Foam sleeves cushion the skids of a small aircraft. When it slides on landing, a sleeve tends to creep off the end of its skid. Something must hold it back.

Requirements, from the skid's axis:

- Skid: carbon tube, 9.9 to 10.0 mm outside, which may not be drilled.
- Sleeve: end face 17 mm across; its ribs are 19 mm across and rest on the ground.
- The part must back the whole end face, yet stay off the ground.
- Push along the skid: 61 N, from 122.5 N on the foot and a friction of 0.5.
- It is fitted once, from the skid's open end, and is in plain view.
- 800 a year.

A plain collar answers this, bonded to the tube because no hole is allowed. It is turned and parted off from 6061-T6 bar, then anodised for colour.

The outside diameter has little freedom. It must exceed the foam's 17 mm end face and stay under the 19 mm ribs. At 18 mm it covers the face and is 0.5 mm off the ground while the foam is unloaded.

With the present 19 mm ribs, the ring does touch the ground in a hard landing, so that need is missed until the sleeve is changed. To stop at 0.5 mm, the ribs, 82 mm long in all, would have to carry 122.5 N on a strip 6.1 mm wide, at 0.25 MPa. Even firm foam, which takes 0.1 MPa to squeeze by a quarter, gives way by about 2 mm, 1.5 mm too far. The sleeve's designer is therefore asked for such foam with ribs 26 mm across and the same end face, and the ring is not made before the sleeve is changed. The ring is then 4 mm off the ground, and ribs pressed in that far bear on 18.8 x 82 = 1540 mm² and carry 154 N, a quarter more than the 122.5 N on the foot. The aircraft stands 3.5 mm higher for it.

The bore is 10.1 mm, which slides over the largest tube and leaves a thin, even gap for adhesive. With 3 mm of length the bond covers 3.14 x 10 x 3 = 94 mm², so 61 N shears it at 0.65 MPa. A 1 mm bevel on the outer end removes the sharp edge that would catch as the aircraft slides; the end towards the foam stays flat.

The model, in build123d, has only the ring:

```python
"""Sleeve ring."""

from build123d import *

RING_D, RING_T, RING_BORE = 18, 3, 10.1


def section(*points):
    """Half the section of a round piece, from (radius, height) points."""
    with BuildSketch(Plane.XZ) as sketch:
        Polygon(*points, align=None)
    return sketch.sketch


RING_PROFILE = [(RING_D / 2, 0), (RING_D / 2, RING_T - 1), (RING_D / 2 - 1, RING_T)]

with BuildPart() as ring:
    revolve(section((RING_BORE / 2, 0), *RING_PROFILE, (RING_BORE / 2, RING_T)), Axis.Z)

result = ring.part
```
